The visible face of a display stand's power panel, with charging socket, button and lamp. 100 a year, touched daily.
- Datum: the stand wall's outer face, at the panel's middle; z outward, x along the wall.
- Under it lies a tray with a rim of 57.4 x 28.4 mm, round at +x, 1.2 mm high. The cover must hold it down.
- USB-C socket at x = 19, its long side upright across x; its mouth lies at z = 5.2 and should end flush.
- Round button at x = -11: 10 mm across, face at z = 3.9, with a 12.4 mm flange that must stop at z = 2.4. It must not be pressed by chance.
- A ribbed light pipe of 2.8 mm is pressed in at x = -20.5.
- Two tapping screws of 2.2 x 6.5 mm, heads 4.2 mm across, enter the wall at x = ±35.5.

The button sets the main height. With its flange stopped at z = 2.4 and its face at 3.9, a roof from 2.4 to 4.0 leaves the button 0.1 mm under the surface, where a passing hand does not press it.

The socket stands 1.2 mm higher than that roof. Raising the whole cover would sink the button too far, so only a small oval mound rises round the socket, with a window of 9.8 x 4.2 mm.

The body is an oval dome of 64 x 30 mm on a 2 mm flange of 69.6 x 33.4 mm. A recess 1.2 mm deep in the flange traps the tray's rim. Two ears carry the screws, whose heads sit in shallow 4.6 mm seats. The button's hole has 0.25 mm of play all round, and the light pipe's hole is 2.8 mm to grip its ribs.

It is printed in PETG with its face up, in 0.1 mm layers, which draw the shallow label field and the grooves round the lamp. The roof's underside, 52.2 x 23.2 mm and pierced, then hangs 2.4 mm over the bed, so it is printed on supports; they must come off cleanly where the button's flange stops and where the tray's rim bears.

The model, in CadQuery:

```python
"""Module cover."""

import math
import cadquery as cq

FAR = 120
LID_OVAL = (69.6, 33.4)
LID_DOME = (64, 30)
MODULE_EAR_X = 35.5
MODULE_EAR_D = 6.4
MODULE_H = 4
TRAY = (55, 26)
TRAY_CORNER = 5.5
TRAY_WALL = 1.4
TRAY_RIM = 1.2
MOUND_H = 1.2
PIPE_D = 2.8
USB_X = 19
BUTTON_X = -11
BUTTON_D = 10
LAMP_X = -20.5
MOUND = ((19, 13.4), (13.4, 7.8))  # at its foot and its top
LAMP_GROOVE, LABEL, EAR_SEAT = [(-16.4, 7), (-19.2, 3.6), (-19.9, 2.2)], ((-3.6, 1.4), 10.5), (4.6, 1.5)

ears = [(-MODULE_EAR_X, 0), (MODULE_EAR_X, 0)]


def level(z=0.0):
    return cq.Workplane("XY", origin=(0, 0, z))


def tray_outline(inset=0.0):
    """Round at the socket's end, square at the button's."""
    end, half, corner = TRAY[0] / 2 - inset, TRAY[1] / 2 - inset, TRAY_CORNER - inset
    return (
        level()
        .moveTo(end - half, -half)
        .threePointArc((end, 0), (end - half, half))
        .lineTo(corner - end, half)
        .tangentArcPoint((-end, half - corner), relative=False)
        .lineTo(-end, corner - half)
        .tangentArcPoint((corner - end, -half), relative=False)
        .close()
    )


cover = level().slot2D(*LID_DOME).extrude(MODULE_H).faces(">Z").edges().fillet(1.5)
cover = cover.union(level().slot2D(*LID_OVAL).extrude(2))
cover = cover.union(level().pushPoints(ears).circle(MODULE_EAR_D / 2).extrude(2))

mound = (
    level(MODULE_H)
    .center(USB_X, 0)
    .slot2D(*MOUND[0], 90)
    .workplane(offset=MOUND_H)
    .slot2D(*MOUND[1], 90)
    .loft(ruled=True)
)
cover = cover.union(mound)
cover = cover.faces(">Z").edges().fillet(3)
foot = cq.selectors.BoxSelector(
    (USB_X - MOUND[0][1] / 2 - 0.3, -MOUND[0][0] / 2 - 0.3, MODULE_H - 0.1),
    (USB_X + MOUND[0][1] / 2 + 0.3, MOUND[0][0] / 2 + 0.3, MODULE_H + 0.1),
    boundingbox=True,
)
cover = cover.edges(foot).fillet(8)

(label_start, label_end), label_half = LABEL
cover = cover.cut(
    level(MODULE_H - 0.2)
    .center((label_start + label_end) / 2, 0)
    .rect(label_end - label_start, 2 * label_half)
    .extrude(FAR)
    .edges("|Z")
    .fillet(0.6)
)

strokes = [
    ((x0, side * y0), (x1, side * y1))
    for side in (-1, 1)
    for (x0, y0), (x1, y1) in zip(LAMP_GROOVE, LAMP_GROOVE[1:])
] + [((LAMP_X - 2.4, 0), (LAMP_X - 4.6, 0))]
for (x0, y0), (x1, y1) in strokes:
    cover = cover.cut(
        level(MODULE_H - 0.3)
        .center((x0 + x1) / 2, (y0 + y1) / 2)
        .slot2D(math.hypot(x1 - x0, y1 - y0) + 0.8, 0.8, math.degrees(math.atan2(y1 - y0, x1 - x0)))
        .extrude(FAR)
    )

cover = cover.cut(level(EAR_SEAT[1]).pushPoints(ears).circle(EAR_SEAT[0] / 2).extrude(FAR))
cover = cover.cut(tray_outline(-TRAY_RIM - 0.2).extrude(TRAY_RIM))
cover = cover.cut(tray_outline(TRAY_WALL).extrude(MODULE_H - 1.6))

# USB-C receptacle
cover = cover.cut(level().center(USB_X, 0).rect(4.2, 9.8).extrude(FAR).edges("|Z").fillet(1.2))
cover = cover.cut(level().center(BUTTON_X, 0).circle((BUTTON_D + 0.5) / 2).extrude(FAR))
cover = cover.cut(level().center(LAMP_X, 0).circle(PIPE_D / 2).extrude(FAR))
cover = cover.cut(level().pushPoints(ears).circle(2.6 / 2).extrude(FAR))

result = cover
```
